Closing the electronics case on the outer thigh of a knee brace is this part's job; it must keep drips out and shield a stimulator's keys from knocks while the wearer can still press them. From the middle of the case's rim, which is 63 × 108 mm with 5 mm corners and 2 mm walls, M3 threads lie at x ±25.5 and y −48, 6 and 60, those at −48 and 6 in 8 mm square bosses inside the walls, a foam seal on the rim is 1.5 mm thick and wants squeezing to 1 mm, and a 3 mm light pipe stands at (−4.8, −9). Beyond the rim, three 7 mm keys sit 11 mm apart in a row along x round (0, 70), 0.4 mm below rim level, and inside, a controller 17.8 mm wide with a tall socket stands against the −x wall at y −15.5; we need 50 a year, and the whole may rise 15 mm above the rim.

A flat plate with a few raised features prints well in PLA with its outer face on the bed. It is 2.4 mm thick and runs 30 mm past the case, as a hood over the stimulator.

The hood has one rounded window, 14 mm wide and 36 mm long, over all three keys. With the seal squeezed, the keys lie 3.8 mm below the outer face, where a finger reaches them and a flat knock doesn't.

Six round pads, 1 mm high, meet the case at the screws. They set the seal's squeeze, however hard the screws are turned. A lip 2.2 mm deep, with 0.3 mm of play, centres the lid in the case and is interrupted for the controller's socket.

Countersunk screws and a 1.8 mm bevel round the outer edges leave little to catch on clothing. The light pipe is glued into a 3.15 mm hole.

CAD program (build123d, mm):

```python
"""Lid. It runs on over the stimulator as a hood, with a window in which a finger reaches all three keys and a knock doesn't.
z = 0 is the plate's underside, 1 mm above the case's rim, and z points away from the case."""

from typing import NamedTuple
from build123d import *

TOP = (Align.CENTER, Align.CENTER, Align.MAX)
PLAY = 0.3


class Screw(NamedTuple):
    """An ISO 10642 countersunk screw in a heat-set insert."""
    d: float
    clear: float
    head_d: float
    key: float

    @property
    def insert_d(self):
        return self.d + 1


M3 = Screw(d=3, clear=3.4, head_d=6.72, key=2)
CASE_W = 63
CASE_L = 108
CASE_R = 5
CASE_WALL = 2
LID_T, LID_BEVEL, LID_LIP, HOOD_L, FINGER_W = 2.4, 1.8, 2.2, 30, 14
LID_SCREW_SPAN, LID_SCREW_ROWS, LID_BOSS, LID_PAD_D = 51, (-48, 6, 60), 8, 6.4
GASKET_GAP = 1
FENCE_T = 1.6
STIMULATOR_Y = 70
BUTTON_PITCH = 11
PIPE_D = 3
BOARD_R = 1
BOARD_AT = (-4.5, -17)
CONTROLLER_AT = (-13, 1.5)
LAMP_AT = (-0.3, 8)
CONTROLLER = (21, 17.8, 1.2)


def on_board(x, y):
    return x + BOARD_AT[0], y + BOARD_AT[1]


LID_SCREWS = [(side * LID_SCREW_SPAN / 2, y) for side in (-1, 1) for y in LID_SCREW_ROWS]


def case_room(inset=0):
    """The inside of the case, between four of the bosses for the lid's screws."""
    with BuildSketch(mode=Mode.PRIVATE) as room:
        Rectangle(CASE_W - 2 * (CASE_WALL + inset), CASE_L - 2 * (CASE_WALL + inset))
        with Locations(*LID_SCREWS):
            Rectangle(LID_BOSS + 2 * inset, LID_BOSS + 2 * inset, mode=Mode.SUBTRACT)
        fillet(room.vertices(), BOARD_R)
    return room.sketch


with BuildPart() as lid:
    with BuildSketch():
        with Locations((0, HOOD_L / 2)):
            RectangleRounded(CASE_W, CASE_L + HOOD_L, CASE_R)
    extrude(amount=LID_T)
    with BuildSketch():
        with Locations((0, STIMULATOR_Y)):
            SlotCenterToCenter(2 * BUTTON_PITCH, FINGER_W)
    extrude(amount=LID_T, mode=Mode.SUBTRACT)
    chamfer(lid.faces().sort_by(Axis.Z)[-1].edges(), LID_BEVEL)
    with BuildSketch():  # a lip that centres it in the case, and passes the controller's own socket
        add(case_room(PLAY))
        add(case_room(PLAY + FENCE_T), mode=Mode.SUBTRACT)
        with Locations((-CASE_W / 2, on_board(*CONTROLLER_AT)[1])):
            Rectangle(LID_BOSS + CASE_WALL, CONTROLLER[1], mode=Mode.SUBTRACT)
    extrude(amount=-LID_LIP)
    with Locations(*LID_SCREWS):  # pads that set the gasket's squeeze
        Cylinder(LID_PAD_D / 2, GASKET_GAP, align=TOP)
    with Locations((0, 0, LID_T)):
        with Locations(*LID_SCREWS):
            CounterSinkHole(M3.clear / 2, M3.head_d / 2, counter_sink_angle=90)
        with Locations(on_board(*LAMP_AT)):
            Hole((PIPE_D + PLAY / 2) / 2)

result = lid.part
```
